At the end of each rear arm of a quadcopter we need a guard that takes knocks from behind and holds an antenna socket (1/4-36 thread, 8 mm hexagon).

It fits under the motor mount, a channel open below and at its ends. Datum: motor axis, x outward along the arm, heights from the arm's lower edge. The seat's underside is at 8.5 mm. The legs' inner faces are 18.1 mm either side of the axis and close in by 8 degrees each towards the tip. The mount ends 21 mm out from the axis, and the arm's two trusses, which lie against the outside of its legs, end at about 22 mm. Below a height of 6 mm the ends of legs and trusses slope back towards the motor at 45 degrees.

M3 screws cross each leg at height 5.4, 7.4 mm inboard and 10.1 mm outboard of the point square to the axis. They can run 3.8 and 1.8 mm past the leg's inner face. Motor screw heads, 7.6 mm across and 2.2 mm deep, hang from the seat at (±10.6, ±10.6).

Load: 50 N inward on the outer end, which must lie at least 30 mm from the axis. Outdoor use, 600 a year.

A U-shaped loop does both jobs: two tongues run in along the mount's legs and a wall joins them 34 mm out from the motor axis. It is printed from PA12 powder, which makes the leaning sides, bosses and cross holes in one piece.

The end wall is 3 x 11 mm. With 50 N in the middle of a 23 mm span it sees 290 / 16.5 = 18 MPa, against about 45 for the material.

Beside the motor screw heads the tongues thin to 1.8 mm, which leaves about 0.15 mm, so a thick print may need filing there. The inboard screws reach far enough to hold, so they enter threaded inserts in 8 mm bosses. The outboard screws are too short for that and only pin the tongues, in slots with 0.6 mm of length to spare for print error.

Both side walls have a 6.7 mm hole for the antenna socket, so it can face either way.

CAD program (build123d, mm):

```python
"""Tip guard."""

from functools import cache
from math import cos, radians, sin, sqrt
from build123d import *

BAY_H = 20
M3_CLEAR = 3.2
INSERT_HOLE = {2: 3, 3: 4}
PLAY, PRINT_PLAY = 0.1, 0.3
MOTOR_SQUARE = 334
MOTOR_R = MOTOR_SQUARE / sqrt(2)
TOE = 8  # each truss leans in on its arm's diagonal
TRUSS_INNER = 54
TRUSS_TIP = 252.5
BLOCK_AT = 72.5
BLOCK_PITCH = 7.2
BLOCK_HOLES = (-BLOCK_PITCH / 2, BLOCK_PITCH / 2)
TIP_HOLES, TIP_HOLE_Z = (226.5, 244), 5.4
MOUNT_H = 11.5
SEAT_T = 3
LEG_T = 3.2
GUARD_END, GUARD_WALL, GUARD_DROP, GUARD_H, GUARD_KNEE, TONGUE_LOW, TONGUE_T = 34, 3, 1.9, 11, 250, 1, 1.8
GUARD_INSET, GUARD_BOSS = LEG_T + 2 * PLAY, (8, 4)  # across and long, for a threaded insert
TONGUE_FROM, TONGUE_TAPER = -10.5, (15, 19)  # thin beside the motor screws' heads
SMA_AT, SMA_D = 257, 6.7  # RP-SMA bulkhead socket, 1/4-36, with room for its 8 mm hexagons


def outline(corners):
    """A face from corners (x, y) or (x, y, radius)."""
    area = sum(a[0] * b[1] - a[1] * b[0] for a, b in zip(corners, [*corners[1:], corners[0]]))
    with BuildSketch(mode=Mode.PRIVATE) as face:
        Polygon(*[c[:2] for c in (corners if area > 0 else corners[::-1])], align=None)
        for x, y, *radius in corners:
            if radius and radius[0]:
                fillet(face.vertices().sort_by_distance((x, y, 0))[0], radius[0])
    return face.sketch


def truss_frame(arm, side):
    """x along a truss, y to its left. side: 1 for the arm's left truss, -1 for its right."""
    return Rot(0, 0, arm - side * TOE)


TRUSS_HOLES = [*((BLOCK_AT + d, BAY_H / 2) for d in BLOCK_HOLES), *((t, TIP_HOLE_Z) for t in TIP_HOLES)]


def mount_half_width(x, inset=0):
    """From the arm's diagonal to a truss's inner face, x outward of the motor's axis."""
    return (TRUSS_INNER - inset - (MOTOR_R + x) * sin(radians(TOE))) / cos(radians(TOE))


def leg_plane(side):
    """A leg's outer face, with the truss's own lengths along x and its heights along y; z points to the arm's right."""
    return Plane(Pos(-MOTOR_R, 0) * truss_frame(0, side) * Pos(0, side * TRUSS_INNER) * Rot(90, 0, 0))


def leg_edge(x, inset=0, radius=0):
    return x, mount_half_width(x, inset), radius


def across(half):
    """One side of an outline, closed by its mirror image about the arm's diagonal."""
    return [*half, *((x, -y, *r) for x, y, *r in reversed(half))]


@cache
def make_tip_guard():
    """A loop behind each rear motor that takes an antenna socket. Its tongues lie inside the mount's legs and bear on its seat;
    the inner tip screws run on into threaded inserts in them, and the outer ones pin them in short slots."""
    top, high = GUARD_H - GUARD_DROP, MOUNT_H - SEAT_T - PLAY
    tongue, wall = GUARD_INSET + TONGUE_T, GUARD_INSET + GUARD_WALL
    with BuildPart() as guard:
        with BuildSketch(Plane.XY.offset(-GUARD_DROP)):
            add(outline(across([leg_edge(TONGUE_FROM, GUARD_INSET), leg_edge(GUARD_END, GUARD_INSET, 1)])))
            add(outline(across([leg_edge(TONGUE_FROM - 1, tongue), leg_edge(TONGUE_TAPER[0], tongue), leg_edge(TONGUE_TAPER[1], wall),
                                leg_edge(GUARD_END - GUARD_WALL, wall, 1)])), mode=Mode.SUBTRACT)
        extrude(amount=GUARD_H)
        for side in (1, -1):
            with BuildSketch(leg_plane(side).offset(side * GUARD_INSET)), Locations(TRUSS_HOLES[2]):
                Circle(GUARD_BOSS[0] / 2)
            extrude(amount=side * GUARD_BOSS[1])
        for side in (1, -1):
            with BuildSketch(leg_plane(side)):
                add(outline([(0, -3), (GUARD_KNEE + TONGUE_LOW + 3, -3), (GUARD_KNEE, TONGUE_LOW), (0, TONGUE_LOW)]))
                add(outline([(0, high), (TRUSS_TIP + 1.5, high), (TRUSS_TIP + 1.5, top + 1), (0, top + 1)]))
            extrude(amount=GUARD_INSET + GUARD_BOSS[1] + 1, both=True, mode=Mode.SUBTRACT)
            with BuildSketch(leg_plane(side)):
                for at, d in ((TRUSS_HOLES[2], INSERT_HOLE[3]), ((SMA_AT, top - GUARD_H / 2), SMA_D)):
                    with Locations(at):
                        Circle(d / 2)
                with Locations(TRUSS_HOLES[3]):
                    SlotCenterToCenter(2 * PRINT_PLAY, M3_CLEAR)
            extrude(amount=GUARD_INSET + GUARD_BOSS[1] + 0.2, both=True, mode=Mode.SUBTRACT)
    return guard.part


result = make_tip_guard()
```
